The roll axis of a robot's forearm is driven through two equal gears with 0.12 mm of backlash. A second, loose gear beside the driven one is to take up this play.

- Mating gear: 50 teeth, module 1.5, 20°, 22 mm wide. The fixed driven gear, also of 50 teeth, uses 14 mm of that.
- Shaft: 42 mm nominal, slightly under size. The loose gear turns on it between the fixed gear's face and a circlip 8 mm away.
- Springs: twelve 3 mm steel pins on a 58 mm circle, fixed in the driven gear. Each is free to bend over 20 mm and stands 3 mm proud of its face. The driven gear's keyway is in line with one of its teeth, midway between two pins.
- The pins must press the loose gear on the opposite flanks with more than 40 N m, and must not work their way out.
- The gears run in grease and reverse constantly.
- Yearly need: 1,500.

With 50 teeth of module 1.5 the gear is 78 mm across, like its partner. It is 7.9 mm thick, which leaves 0.1 mm before the circlip so that it can turn.

Its pin holes do the winding. When the teeth are in line, they lag the pins by 1.3°, or 0.66 mm at 29 mm radius. Play in the hole takes 0.15 mm of this and the backlash 0.09, so each pin bends by 0.42 mm. A 3 mm pin, 20 mm long, then pushes with about 130 N, and twelve of them give 12 × 130 × 0.029 ≈ 45 N m.

The holes are 3.3 mm wide and blind, 3.3 mm deep, so the pins can't escape. About 5 mm of metal remains between hole and tooth root.

The gear needs a mark. It goes onto the pins in twelve positions, but with 50 teeth only two of them, opposite each other, give the 1.3°. One hole further it is 0.1°, which presses nothing, or 2.5°, which bends the pins by 1.03 mm and overstrains them at about 2,400 MPa. So a spot 3 mm wide and 1 mm deep is drilled on the circlip's side, at 32 mm radius on the program's x axis. The gear is fitted with this spot at the driven gear's keyway.

The flanks are pressed together nearly all the time, so the gear is of 16MnCr5: turned, drilled, hobbed, case-hardened, and ground in the bore.

The part in CadQuery (millimetres):

```python
"""Scissor gear. z runs along the shaft: the driven gear's face is at -40, the circlip at -32. x points to the driven gear's keyway when the teeth are in line."""

import math
import cadquery as cq

LEAD = 0.5
POINT = 140  # drill point


def polar(radius, angle):
    return radius * math.cos(math.radians(angle)), radius * math.sin(math.radians(angle))


def drill(d, depth):
    """A blind hole's tool, pointing down from the origin."""
    r = d / 2
    tip = depth + r / math.tan(math.radians(POINT / 2))
    return (
        cq.Workplane("XZ")
        .polyline([(0, -tip), (r, -depth), (r, 0.5), (0, 0.5)])
        .close()
        .revolve(360, (0, 0, 0), (0, 1, 0))
    )


MODULE = 1.5


def tooth_half(teeth, r, backlash):
    """Half the angle of a 20 degree involute tooth at radius r."""
    pitch = teeth * MODULE / 2
    base = pitch * math.cos(math.radians(20))

    def involute(radius):
        a = math.acos(min(base / radius, 1))
        return math.degrees(math.tan(a) - a)

    return 90 / teeth - math.degrees(backlash / 2 / pitch) + involute(pitch) - involute(r)


def tooth_gaps(teeth, low, high, backlash):
    """The gaps between spur teeth, one of the teeth on +x."""
    pitch = teeth * MODULE / 2
    root, tip = pitch - 1.25 * MODULE, pitch + MODULE + 0.2
    flank = [polar(r, 180 / teeth - tooth_half(teeth, r, backlash)) for r in (root, (root + tip) / 2, tip)]
    other = [(x, -y) for x, y in flank]
    gap = (
        cq.Workplane("XY", origin=(0, 0, low))
        .moveTo(*flank[0])
        .threePointArc(flank[1], flank[2])
        .lineTo(tip + 1, flank[2][1])
        .lineTo(tip + 1, other[2][1])
        .lineTo(*other[2])
        .threePointArc(other[1], other[0])
        .close()
        .extrude(high - low)
    )
    return cq.Workplane("XY").polarArray(0, 180 / teeth, 360, teeth).eachpoint(gap)


def tip_d(teeth):
    return (teeth + 2) * MODULE


ROLL_TEETH = 50
ROLL_GEAR_X = (-72, -40)
ROLL_GEAR_BORE = 42
ROLL_GEAR_FACE = 14
GEAR_FACE = 22
ROLL_BACKLASH = 0.06
SCISSOR_END = ROLL_GEAR_X[1] + GEAR_FACE - ROLL_GEAR_FACE
SCISSOR_PIN, SCISSOR_PINS, SCISSOR_PCD, SCISSOR_GRIP, SCISSOR_LEVER = (3, 32), 12, 58, 9, 20  # each is pressed so deep into the hub, and bends freely so far beyond
SCISSOR_WIND, SCISSOR_PLAY = 1.3, 0.3  # degrees by which the scissor gear's holes lag the pins when the teeth are in line; a pin's play in its hole

blank = (
    cq.Workplane("XY", origin=(0, 0, ROLL_GEAR_X[1]))
    .circle(tip_d(ROLL_TEETH) / 2)
    .circle(ROLL_GEAR_BORE / 2)
    .extrude(SCISSOR_END - 0.1 - ROLL_GEAR_X[1])
    .faces("|Z")
    .edges()
    .chamfer(LEAD)
)

pin_hole = drill(
    SCISSOR_PIN[0] + SCISSOR_PLAY,
    SCISSOR_PIN[1] - SCISSOR_GRIP - SCISSOR_LEVER + 0.3,
).rotate((0, 0, 0), (1, 0, 0), 180)
scissor_holes = (
    cq.Workplane("XY", origin=(0, 0, ROLL_GEAR_X[1]))
    .polarArray(SCISSOR_PCD / 2, 180 / SCISSOR_PINS - SCISSOR_WIND, 360, SCISSOR_PINS)
    .eachpoint(pin_hole)
)
scissor_mark = drill(3, 1).translate((32, 0, SCISSOR_END - 0.1))  # a drilled spot that goes to the driven gear's keyway

result = (
    blank
    .cut(tooth_gaps(ROLL_TEETH, ROLL_GEAR_X[1], SCISSOR_END, ROLL_BACKLASH))
    .cut(scissor_holes)
    .cut(scissor_mark)
)
```
